- Sets the heat of a hair straightener; turned by the thumb of the hand that holds it, through 270°.
- Sits on a potentiometer shaft: 4 mm across, 3 mm over its flat, 3.2 mm long above a 6 mm shoulder. Datum: that shoulder and the shaft's axis.
- The handle's outer face is 6.7 mm from the axis. The wheel shows through a slot there, 18 mm long and 4.2 mm high, centred 1.7 mm above the shoulder. It should stand out at least 2 mm.
- A pointer is sunk in the handle's face, 0.5 mm above the middle of the slot's upper edge. The set heat is read there.
- A fixed post, 5 mm across, ends 3.75 mm above the shoulder, over the shaft, and must keep the wheel on.
- Mains parts are close by, so the material must be flame-retardant.
- The mould opens straight along the shaft's axis.
- 200,000 a year.

The wheel is injection moulded in PC-ABS V0, which is flame-retardant and tough enough for a small grip part.

At 19 mm across it stands 9.5 − 6.7 = 2.8 mm out of the handle. At 3.4 mm thick it has 0.4 mm above and below in the slot, and the post leaves it only 0.35 mm of lift, so it cannot leave the shaft.

The upper half of the rim is bevelled, and 41 V-grooves follow the bevel. They give the thumb a grip at about 1.2 mm pitch and, because they open upward, come out of the mould without slides.

A full ring of 48 like grooves would give the pointer nothing to read, and the user could not tell what heat is set. So one groove is left out every 45° over the 270°, seven in all, and the figures 1 to 7, from cool to hot, are pad-printed on the plain bevel there. They are 1.5 mm high and at most 1 mm wide; the bevel is 1.9 mm long, and each plain place at least 1.5 mm wide. The thumb rubs them, so the ink is a two-part one that suits PC-ABS and cures hard.

At mid-turn the shaft's flat faces a quarter turn anticlockwise from the pointer, seen from the post. The 4 is placed to meet the pointer then, and 1 and 7 meet it at the ends of the turn. The brief doesn't say which end is the cool one. The plain places are the same either way, so only the printing waits for the board's designer to name it.

A D-shaped hole with 0.05 mm clearance all round fits the flatted shaft and carries the turn. A ring-shaped recess, 1.7 mm deep, cores out the thick section between hub and rim and limits sink marks.

The model, in FreeCAD:

```python
"""Thumbwheel. Its origin is on the shaft's axis at mid-thickness, 1.7 mm above the shoulder; +z points to the post, and -y to the pointer at mid-turn."""

import math
import FreeCAD as App
import Part
from FreeCAD import Vector

WHEEL_D = 19
WHEEL_T = 3.4
KNURLS = 48  # places round the rim, of which seven stay plain
FIGURE_STEP = 6  # places from one printed figure to the next: 45 degrees
SHAFT_D = 4
SHAFT_FLAT = 1


def turned(points):
    """Revolves (r, z) about Z."""
    outline = [Vector(0, r, z) for r, z in points]
    face = Part.Face(Part.makePolygon(outline + outline[:1]))
    return face.revolve(Vector(0, 0, 0), Vector(0, 0, 1), 360)


def d_shaft(bottom, height, grow=0.0):
    radius, flat = SHAFT_D / 2 + grow, SHAFT_FLAT + grow
    y = math.sqrt(radius**2 - flat**2)
    start, end = Vector(flat, -y, bottom), Vector(flat, y, bottom)
    arc = Part.Arc(start, Vector(-radius, 0, bottom), end).toShape()
    chord = Part.LineSegment(end, start).toShape()
    return Part.Face(Part.Wire([arc, chord])).extrude(Vector(0, 0, height))


def make_thumbwheel():
    r, h = WHEEL_D / 2, WHEEL_T / 2
    wheel = turned([(0, -h), (r, -h), (r - 0.03, 0), (r - 0.9, h), (r - 2.4, h), (r - 2.6, 0), (3.7, 0), (3.5, h), (0, h)])
    knurl = Part.makeBox(0.7, 0.7, 5, Vector(0, 0, -2.5))
    knurl.rotate(Vector(0, 0, 0), Vector(0, 0, 1), -45)
    knurl.rotate(Vector(0, 0, 0), Vector(0, 1, 0), -27)
    knurl.translate(Vector(r - 0.45, 0, 0))
    places = [90 + k * 360 / KNURLS for k in range(KNURLS)]  # the first is opposite the pointer at mid-turn
    grooved = [place for k, place in enumerate(places) if k == 0 or k % FIGURE_STEP]  # the figures 1 to 7 are printed on the others
    knurls = [knurl.rotated(Vector(0, 0, 0), Vector(0, 0, 1), place) for place in grooved]
    wheel = wheel.cut(knurls)
    return wheel.cut(d_shaft(-h, WHEEL_T, 0.05))  # for a 4 mm shaft with a 3 mm flat


result = make_thumbwheel()
Part.show(result)
```
